- Purpose: hold the fixed end of a cable chain in a vertical lift, and back the chain's standing leg as it grows and shrinks.
- Datum: the chain's centre line (x 0) and the lower edge of its end bracket (z 0).
- Chain: 50 x 15 mm. Its end bracket has M3 threads at x ±12, z 15. The standing leg reaches z 182 at the top of the stroke.
- Below it, a clamp of two combs, 56 x 10 mm, grips the lines at z -13; its two M3 screws are at x ±24.5.
- Support: the end face of a post's flange, 8 mm wide and centred on x -50, with M4 threads at z -8 and z 168. The chain's back may run up to 5 mm in front of that face.
- Load: under 10 N of chain and lines, moving at up to 250 mm/s.
- Quantity: 200 a year.

Support and chain lie side by side in nearly the same plane, so a flat plate does the job without a fold. I cut it by laser from 3 mm 5052; the chain's back then runs 3 mm in front of the post.

The plate is 56 mm wide behind the chain, as wide as the combs, and 200 mm tall. It ends at z 180, so it backs the standing leg to within 3 mm of its highest point. Two ears reach across to the post's threads, 176 mm apart, which keeps the long plate from swinging. Between them the edge is cut back.

A window of 34 x 120 mm takes out weight where the chain doesn't need support: its edges still run on 8 mm each side. The comb's holes are tapped M3 in the sheet, six turns for a light clamp. The chain's own screws pass through plain holes into its bracket.

The model, in FreeCAD:

```python
"""Chain guide. The brief's x 0 is x 96 here, and its z 0 is y 270; the chain lies on the face at z 0."""

import math

import FreeCAD as App
import Part
from FreeCAD import Vector

CLEARANCE = {2: 2.4, 2.5: 2.9, 3: 3.4, 4: 4.5, 5: 5.5, 6: 6.6, 8: 9}
POST_W = 100
POST_WALL = 8
CHAIN_X = 96
CHAIN_W = 50
CHAIN_PLATE_T = 3
CHAIN_END_Z, CHAIN_BRACKET_L, CHAIN_SCREW_X = (270, 120), 30, (-12, 12)
CHAIN_GUIDE_SCREWS = [(POST_W / 2 - POST_WALL / 2, z) for z in (262, 438)]
COMB_L = 56
COMB_T = 10
COMB_DROP = 13
COMB_SCREWS = (-24.5, 24.5)


def outline(*points):
    """A polygon; a third number rounds that corner."""
    corners = []
    for i, point in enumerate(points):
        p = Vector(point[0], point[1], 0)
        if len(point) < 3:
            corners.append((p,))
            continue
        before, after = points[i - 1], points[(i + 1) % len(points)]
        u = (Vector(before[0], before[1], 0) - p).normalize()
        v = (Vector(after[0], after[1], 0) - p).normalize()
        radius, half = point[2], u.getAngle(v) / 2
        setback = radius / math.tan(half)
        middle = p + (u + v).normalize() * (radius / math.sin(half) - radius)
        corners.append((p + u * setback, middle, p + v * setback))
    edges = []
    for i, corner in enumerate(corners):
        edges.append(Part.LineSegment(corners[i - 1][-1], corner[0]).toShape())
        if len(corner) == 3:
            edges.append(Part.Arc(*corner).toShape())
    return Part.Face(Part.Wire(edges))


def prism(face, z0, z1):
    return face.translated(Vector(0, 0, z0)).extrude(Vector(0, 0, z1 - z0))


def plain_hole(d, depth, x, y, z):
    return Part.makeCylinder(d / 2, depth, Vector(x, y, z - depth))


def clearance_hole(size, depth, x, y, z):
    return plain_hole(CLEARANCE[size], depth, x, y, z)


def through_thread(size, depth, x, y, z):
    return plain_hole(size, depth, x, y, z)


def chain_screws(leg):
    return [(CHAIN_X + x, CHAIN_END_Z[leg] + CHAIN_BRACKET_L / 2) for x in CHAIN_SCREW_X]


def chain_plate(leg, *upper_corners):
    """A plate that holds one end of the chain and its combs; its y points up."""
    left, right, comb = CHAIN_X - COMB_L / 2, CHAIN_X + COMB_L / 2, CHAIN_END_Z[leg] - COMB_DROP
    plate = prism(outline((right, comb - COMB_T / 2 - 2, 3), *upper_corners, (left, comb - COMB_T / 2 - 2, 3)), 0, CHAIN_PLATE_T)
    holes = [through_thread(3, CHAIN_PLATE_T, CHAIN_X + x, comb, CHAIN_PLATE_T) for x in COMB_SCREWS]
    holes += [clearance_hole(3, CHAIN_PLATE_T, x, y, CHAIN_PLATE_T) for x, y in chain_screws(leg)]
    return plate.cut(holes)


def make_chain_guide():
    """It backs the chain's fixed leg over the whole stroke."""
    (x, low), (_, high), left, right = *CHAIN_GUIDE_SCREWS, CHAIN_X - COMB_L / 2, CHAIN_X + COMB_L / 2
    part = chain_plate(0, (right, high + 12, 3), (x - 6, high + 12, 3), (x - 6, high - 8, 3), (left, high - 20, 6), (left, low + 20, 6), (x - 6, low + 8, 3), (x - 6, low - 6, 3), (left - 8, low - 6, 3))
    window_x, window_y = (CHAIN_W - 16) / 2, (low + high) / 2 + 20
    window = outline(
        (CHAIN_X - window_x, window_y - 60, 6),
        (CHAIN_X + window_x, window_y - 60, 6),
        (CHAIN_X + window_x, window_y + 60, 6),
        (CHAIN_X - window_x, window_y + 60, 6),
    )
    holes = [clearance_hole(4, CHAIN_PLATE_T, sx, sy, CHAIN_PLATE_T) for sx, sy in CHAIN_GUIDE_SCREWS]
    return part.cut([prism(window, 0, CHAIN_PLATE_T), *holes])


result = make_chain_guide()
Part.show(result)
```
